- Fixed outer body of a hollow robot joint reducer. Heights are from the output face, where the robot's link turns; stay above 0 and within 165 mm across.
- Robot casting: 146 mm h7 pilot from height 39 to the top face at 49.5; eight M6 screws on a 135 mm circle. The body must be able to be pushed out of the casting by screws from either side.
- Two bearing rings, 123.03 mm across and 8.5 mm wide, bear inward at heights 24.3 and 40.5.
- Between them, 52 loose pins, 3 × 16 mm, stand evenly on a 114 mm circle, true to the ring seats within 0.02 mm. Discs inside sweep a circle of 114.3 mm.
- Lip seal, 125 × 8 mm, outer face at height 4.5.
- Loads: 490 N m on the pins, 686 N m tilting, 5,880 N thrust. Greased inside.
- The works has no form grinder.
- 5,000 a year.

The pins need a stiff seat that stays true to the bearings, in a ring with plain outer walls. Ductile iron, sand cast and then turned, suits 5,000 a year and takes the shock load.

A band between the two ring seats holds the pins. Both rings bear on it, so thrust in either direction meets a solid shoulder. The band is bored to 115 mm, 0.35 mm clear of the discs' sweep, which leaves grooves 1 mm deep. Without a form grinder the grooves are round reamed holes, located from the ground seats and open to the bore. They are reamed while the band is still 108 mm in bore and closes round them, and only then is it bored to 115 mm: a finished groove wraps less than half round a reamer and can't guide it.

The seal's bore is 125 mm, so the lower ring passes through it to its 123 mm seat. A lead-in of 1.8 × 0.8 mm protects the seal. The 6.6 mm bolt holes leave 2.7 mm of wall to the ring seats. Midway between bolts, two M6 threads 12 mm deep in the top face run on as clearance holes. A jacking screw put in from the output side bears on the casting and pushes the body out. From the casting's side these threads can't push: a screw there would only draw the body in. So the casting needs two M6 threads of its own, on the 135 mm circle a quarter turn from these, whose screws push on the body's plain top face.

The part in FreeCAD (millimetres):

```python
"""Pin housing."""

import math
import FreeCAD as App
import Part
from FreeCAD import Vector

PINS = 52
PIN_CIRCLE = 114
PIN_D = 3
LEAD_IN, EDGE, DEBURR = 0.5, 0.3, 0.2  # chamfers of the outer edge, of the lower ring seat's mouth, and of screw holes
HOUSING_D, HOUSING_Z0, HOUSING_Z1 = 147, 4.5, 49.5
PILOT_D, PILOT_Z, PILOT_LEAD, PILOT_TAPER = 146, 39, 1.8, 0.6  # 146 h7 pilot in the robot casting
BOLTS, BOLT_CIRCLE, BOLT_HOLE = 8, 135, 6.6  # ISO 273 clearance for M6
JACK_THREAD = 6
JACK_ANGLE = -22.5
JACK_DEPTH = 12  # thread from the top face; a clearance hole runs on to the output side, where the jacking screw goes in
RING_SEAT, RING_SEAT_LEAD = 123, 0.8
BAND_D, BAND_Z0, BAND_Z1 = 115, 24.3, 40.5  # the grooved band
SEAL_D = 125
SEAL_W = 8
SEAL_LEAD = (1.8, 0.8)  # along and across: the ISO 6194 lead-in of bore and shaft
SEAL_Z = HOUSING_Z0 + SEAL_W
UP = Vector(0, 0, 1)


def polar(radius, angle):
    return radius * math.cos(math.radians(angle)), radius * math.sin(math.radians(angle))


BOLT_AT = [polar(BOLT_CIRCLE / 2, k * 360 / BOLTS) for k in range(BOLTS)]
JACK_AT = [polar(BOLT_CIRCLE / 2, JACK_ANGLE + a) for a in (0, 180)]


def half_section(*corners):
    """A section to revolve, through (r, z) corners."""
    points = [Vector(r, 0, z) for r, z in corners]
    return Part.Face(Part.makePolygon(points + points[:1]))


def rims(part, *circles):
    """The circular edges with these (diameter, height)."""
    return [e for e in part.Edges if isinstance(e.Curve, Part.Circle)
            and any(abs(2 * e.Curve.Radius - d) < 1e-3 and abs(e.Curve.Center.z - z) < 1e-3 for d, z in circles)]


def pin_grooves():
    """The cutters of the band's grooves, one for each pin."""
    groove = Part.makeCylinder(PIN_D / 2, HOUSING_Z1)  # reamed from the ground seats, not form ground
    groove.Placement = App.Placement(Vector(PIN_CIRCLE / 2, 0, 0), App.Rotation(UP, 180))
    return [groove.rotated(Vector(0, 0, 0), UP, k * 360 / PINS) for k in range(PINS)]


step = (HOUSING_D - PILOT_D) / 2
along, across = SEAL_LEAD
housing = half_section(
    (SEAL_D / 2 + across, HOUSING_Z0),
    (HOUSING_D / 2 - LEAD_IN, HOUSING_Z0), (HOUSING_D / 2, HOUSING_Z0 + LEAD_IN),
    (HOUSING_D / 2, PILOT_Z - step), (PILOT_D / 2, PILOT_Z),
    (PILOT_D / 2, HOUSING_Z1 - PILOT_LEAD), (PILOT_D / 2 - PILOT_TAPER, HOUSING_Z1),
    (RING_SEAT / 2 + RING_SEAT_LEAD, HOUSING_Z1), (RING_SEAT / 2, HOUSING_Z1 - RING_SEAT_LEAD),
    (RING_SEAT / 2, BAND_Z1), (BAND_D / 2, BAND_Z1), (BAND_D / 2, BAND_Z0), (RING_SEAT / 2, BAND_Z0),
    (RING_SEAT / 2, SEAL_Z + EDGE), (RING_SEAT / 2 + EDGE, SEAL_Z),
    (SEAL_D / 2, SEAL_Z), (SEAL_D / 2, HOUSING_Z0 + along)).revolve(Vector(0, 0, 0), UP, 360)
housing = housing.cut(pin_grooves())

holes = [Part.makeCylinder(BOLT_HOLE / 2, HOUSING_Z1, Vector(x, y, 0)) for x, y in BOLT_AT]
for x, y in JACK_AT:
    holes.append(Part.makeCylinder(JACK_THREAD / 2, HOUSING_Z1, Vector(x, y, 0)))
    holes.append(Part.makeCylinder(BOLT_HOLE / 2, HOUSING_Z1 - JACK_DEPTH, Vector(x, y, 0)))
housing = housing.cut(holes).removeSplitter()
housing = housing.makeChamfer(
    DEBURR, rims(housing, (BOLT_HOLE, HOUSING_Z0), (BOLT_HOLE, HOUSING_Z1), (JACK_THREAD, HOUSING_Z1)))

result = housing
Part.show(result)
```
